- Holds a round cable socket at the side of a marking head, so the sheet cover, once the cable is unplugged, comes off with the socket and its inner leads left in place.
- Socket: 37 mm square flange, body 25.5 mm across, four M3 screws on a 29 mm square with nuts behind. It faces sideways, through a 39 mm square window in the cover.
- Its axis is 40 mm in front of the head's back plate.
- Back plate: two M4 threads, one above the other at 24 mm, 23 mm inward from the face on which the socket sits.
- That face is 0.4 mm inside the cover's wall, so nothing but the socket may stand out from it.
- Load: a 100 N tug on the cable, straight outward, plus constant vibration.
- Annual quantity: 150.

Two faces at right angles, one for the socket and one for the back plate, call for a single bend. I laser-cut it from 2 mm S235 and zinc plate it.

The socket's leg is 62 mm long and 44 mm wide, which leaves 3.5 mm round the outer edges of the 37 mm flange. A 26 mm hole passes the body, and 3.4 mm holes take the M3 screws.

The foot is 32 mm long, with two 4.5 mm holes 23 mm from the outer face. It turns inward, away from the cover, so a driver reaches its screws from the front once the cover is off.

A 100 N tug acts 40 mm from the back plate and makes 4 N m. The foot carries this most heavily next to the bend, where it is 44 mm wide and 2 mm thick. It sees 4,000 / 29.3 = 137 N/mm², below the steel's 235 N/mm².

The model, in build123d:

```python
"""Socket bracket. It holds the head's socket in a window of the cover, which comes off without any lead.

It is drawn lying down: z = 0 is the face on which the socket sits, and z points inward from the cover;
x = 0 is the front of the back plate, and x points forward; y is upright in the head, with the socket's axis at y = 0.
"""

from build123d import *

CLEAR = {3: 3.4, 4: 4.5, 5: 5.5, 6: 6.6, 8: 9, 10: 11}
HEAD_BACK_T = 10
SOCKET_Y = -50
SOCKET_HOLE = 26
SOCKET_SCREWS = 29
SOCKET_BRACKET, SOCKET_BRACKET_W, SOCKET_FOOT_HOLES, SOCKET_FOOT_Z = (62, 32, 2), 44, 24, 23
LEFT = (-1, 0, 0)
RIGHT = (1, 0, 0)
FRONT = (0, -1, 0)
BACK = (0, 1, 0)


def facing(way, origin=(0, 0, 0), x=None):
    """A frame whose z points that way; on a wall its y points up."""
    return Plane(origin, x or {BACK: LEFT, RIGHT: BACK, LEFT: FRONT}.get(way, RIGHT), way).location


def on(frame, points=((0, 0),), z=0, under=False):
    return [frame * Pos(x, y, z) * Rot(180 * under, 0, 0) for x, y in points]


def spots(points=((0, 0),), z=0, under=False, frame=Location()):
    return Locations(*on(frame, points, z, under))


def pair(dx, dy=0, at=(0, 0)):
    return [(at[0] + side * dx / 2, at[1] + side * dy / 2) for side in (-1, 1)]


def fold(a, b, t, radius=None):
    """Section of a right-angle bend, its inner radius t unless given: its outer corner at the origin, its legs along x and y."""
    radius = radius or t
    with BuildSketch() as section:
        Polygon((0, 0), (a, 0), (a, t), (t, t), (t, b), (0, b), align=None)
        fillet(section.vertices().sort_by_distance((t, t, 0))[0], radius)
        fillet(section.vertices().sort_by_distance((0, 0, 0))[0], radius + t)
    return section.sketch


with BuildPart() as bracket:
    extrude(facing(FRONT) * fold(*SOCKET_BRACKET), amount=SOCKET_BRACKET_W / 2, both=True)
    with spots([(-SOCKET_Y - HEAD_BACK_T, 0)]):
        Hole(SOCKET_HOLE / 2)
        with GridLocations(SOCKET_SCREWS, SOCKET_SCREWS, 2, 2):
            Hole(CLEAR[3] / 2)
    with spots(pair(SOCKET_FOOT_HOLES, 0, (0, SOCKET_FOOT_Z)), frame=facing(RIGHT)):
        Hole(CLEAR[4] / 2)

result = bracket.part
```
